A model helicopter needs a light, bright nose cover that the pilot removes by hand for every battery change.

Positions are x ahead of the mast axis and z up the mast from the heels of the skids, in mm.

- It hangs on two rubber grommets at x = -44, z = 210, centred 41.2 either side of the middle. Each needs a 7 mm hole and slips over a 4 mm peg that stands 6 mm out.
- It must cover a battery 35 wide that ends at x = 246, between z = 111 and 151, and a 36 diameter motor at x = 55 that reaches z = 219.
- Its lower lip rests against the front strut at x = 76, z = 85.
- A separate tinted windscreen is glued over the upper front, lapping 4 mm. Seen from the side, its edge follows rounded corners at (-14, 226), (42, 204), (101, 166) and (200, 165), then heads for (262, 180) until it meets the ridge. At the back it rises from the first corner to (70, 251) and on toward (92, 280).
- Nose no further than x = 350.
- 2,000 a year, used in sun and on grass.

A cover that comes off by hand has to flex. The pegs stand out 6 mm, so each side must spring that far and return. PETG with a 1 mm wall does this without cracking and takes a bright colour right through.

Two formed halves would leave a glued seam along the nose, where it gets knocked. I blow the shell as one closed pod through a neck at the rear, then rout away what isn't needed. The same routing makes the rim, the window and the two 7 mm grommet holes.

The nose ends at x = 295, well past the battery. From there the shell swells to about 97 mm wide. A soft crease along the widest line stiffens the flanks. At the rear, each side narrows to a tongue that reaches back past its grommet and leaves the mechanics behind it open.

The window opening lies 4 mm inside the windscreen's edge to give the glue its lap. No corner cut in the shell there is tighter than 5.5 mm, so flexing has no sharp notch to start a crack.

The model, in build123d:

```python
"""Canopy."""

import functools
import math
from build123d import *

Z = Vector(0, 0, 1)
POST = (-44, 210)
CANOPY = [(-90, 84, 300, 40, 135, 3.2, 3.2), (-40, 84, 300, 43, 135, 3.2, 3.2), (15, 84, 288, 46, 134, 3.1, 3.2), (55, 84, 268, 47, 132, 2.8, 3.2),
          (85, 84, 254, 47, 131, 2.5, 3.1), (130, 85, 238, 45, 130, 2.3, 3), (175, 89, 217, 41, 130, 2.2, 2.8), (210, 95, 192, 36, 130, 2.2, 2.6),
          (242, 104, 170, 28, 130, 2.2, 2.4), (268, 113, 154, 20, 130, 2.1, 2.2), (286, 120, 140, 10.5, 129, 2, 2), (293, 125, 133, 4, 129, 2, 2)]
CHINE, WINDOW_CORNER = 1.5, 5.5  # a soft crease along the widest line; the least corner radius of the opening under the windscreen
CANOPY_WALL = 1
SCREEN_LAP = 4
GROMMET = (10, 7, 5)
CANOPY_TRIM = [(77, 70, 0), (76, 90, 6), (48, 93, 3), (67, 118, 25), (67, 158, 40), (16, 189, 120), (-35, 203, 120), (-87, 209, 6), (-46, 239, 120),
               (6, 260, 120), (50, 267, 6), (58, 310, 0), (-110, 310, 0), (-110, 70, 0)]  # its lower lip butts against the front strut; the rim is not rolled in
SCREEN = [(-14, 226, 7), (42, 204, 120), (101, 166, 10), (200, 165, 150), (262, 180, 0), (262, 280, 0), (92, 280, 0), (70, 251, 25)]
SIDE = Plane.XZ  # the right half lies along its normal


def closed(runs):
    """A face from corners given as (start, middle of the arc or None, end), joined by straight lines."""
    edges = []
    for (a, m, b), following in zip(runs, runs[1:] + runs[:1]):
        if m is not None:
            edges.append(Edge.make_three_point_arc(a, m, b))
        if (following[0] - b).length > 1e-6:
            edges.append(Edge.make_line(b, following[0]))
    face = Face(Wire(edges))
    return face if face.normal_at().Z > 0 else Face(Wire([e.reversed() for e in edges[::-1]]))


def outline(*corners):
    """A polygon of (x, y) or (x, y, corner radius); radii shrink where a side is too short for them."""
    points, n, runs = [Vector(c[0], c[1]) for c in corners], len(corners), []
    ways = [((points[k - 1] - p).normalized(), (points[(k + 1) % n] - p).normalized()) for k, p in enumerate(points)]
    halves = [math.radians(u.get_angle(v)) / 2 for u, v in ways]
    legs = [c[2] / math.tan(half) if len(c) > 2 else 0 for c, half in zip(corners, halves)]
    for k, (p, (u, v), half) in enumerate(zip(points, ways, halves)):
        leg = legs[k] and legs[k] * min(1, *((points[j] - p).length / (legs[k] + legs[j]) for j in (k - 1, (k + 1) % n)))
        middle = p + (u + v).normalized() * (leg * (1 - math.sin(half)) / math.cos(half)) if leg else None
        runs.append((p + u * leg, middle, p + v * leg))
    return closed(runs)


def beside(corners, by, shut=True):
    """The corners moved to the left of their run, with radii that stay concentric."""
    points, out = [Vector(c[0], c[1]) for c in corners], []
    for k, (p, c) in enumerate(zip(points, corners)):
        u, v = (p - points[k - 1]).normalized(), (points[(k + 1) % len(points)] - p).normalized()
        if not shut:
            u, v = (v, v) if k == 0 else (u, u) if k == len(points) - 1 else (u, v)
        q = p + Z.cross(u + v) * (by / (1 + u.dot(v)))
        out.append((q.X, q.Y, max(c[2] - math.copysign(1, u.cross(v).Z) * by, 0.3) if len(c) > 2 and c[2] else 0))
    return out


def disc(x, y, d):
    return Pos(x, y) * Face(Wire.make_circle(d / 2))


def canopy_row(x):
    """The row at x, on curves through the given rows that never overshoot them."""
    rates = [[(v - u) / (b[0] - a[0]) for u, v in zip(a, b)] for a, b in zip(CANOPY, CANOPY[1:])]
    slopes = [rates[0], *([2 * p * q / (p + q) if p * q > 0 else 0 for p, q in zip(a, b)] for a, b in zip(rates, rates[1:])), rates[-1]]
    k = max(i for i, row in enumerate(CANOPY[:-1]) if row[0] <= x or i == 0)
    h = CANOPY[k + 1][0] - CANOPY[k][0]
    t = (x - CANOPY[k][0]) / h
    return [(1 + 2 * t) * (1 - t) ** 2 * a + t * (1 - t) ** 2 * h * p + t * t * (3 - 2 * t) * b + t * t * (t - 1) * h * q
            for a, b, p, q in zip(CANOPY[k], CANOPY[k + 1], slopes[k], slopes[k + 1])]


def canopy_point(x, angle):
    """A point of the skin, at an angle round from the keel."""
    _, z0, z1, half, mid, above, below = canopy_row(x)
    side, up = math.sin(angle), -math.cos(angle)
    power = above if up > 0 else below
    reach = (abs(side) ** power + abs(up) ** power) ** (-1 / power)
    return Vector(x, half * side * reach, mid + (z1 - mid if up > 0 else mid - z0) * up * reach)


@functools.cache
def canopy_body(grown=0):
    """The solid inside the canopy's skin, grown along its normal."""
    length, sections = CANOPY[-1][0] - CANOPY[0][0], []
    for x in (CANOPY[0][0] + length * math.sin(k / 26 * math.pi / 2) ** 1.2 for k in range(25)):
        points = []
        for angle in (math.tau * k / 28 for k in range(28)):
            normal = (canopy_point(x, angle + 0.01) - canopy_point(x, angle - 0.01)).cross(canopy_point(x + 0.1, angle) - canopy_point(x - 0.1, angle)).normalized()
            crease = CHINE * canopy_row(x)[3] / max(row[3] for row in CANOPY) if abs(math.cos(angle)) < 0.01 else 0
            points.append(canopy_point(x, angle) + Vector(0, normal.Y, normal.Z) * ((grown + crease) / (1 - normal.X ** 2)))
        sections.append(Wire([Edge.make_spline(points, periodic=True, parameters=list(range(29)))]))
    return Solid.make_loft([*sections, Vertex(CANOPY[-1][0] + 2 + grown, 0, CANOPY[-1][4])])


WINDOW = [(x, z, r and max(r, WINDOW_CORNER)) for x, z, r in beside(SCREEN, SCREEN_LAP)]

with BuildPart() as canopy:
    add(canopy_body())
    add(canopy_body(-CANOPY_WALL).moved(Pos(-0.01, 0, 0)), mode=Mode.SUBTRACT)
    for opening in (outline(*CANOPY_TRIM), outline(*WINDOW), disc(*POST, GROMMET[1])):
        extrude(SIDE * opening, 60, both=True, mode=Mode.SUBTRACT)

result = canopy.part
```
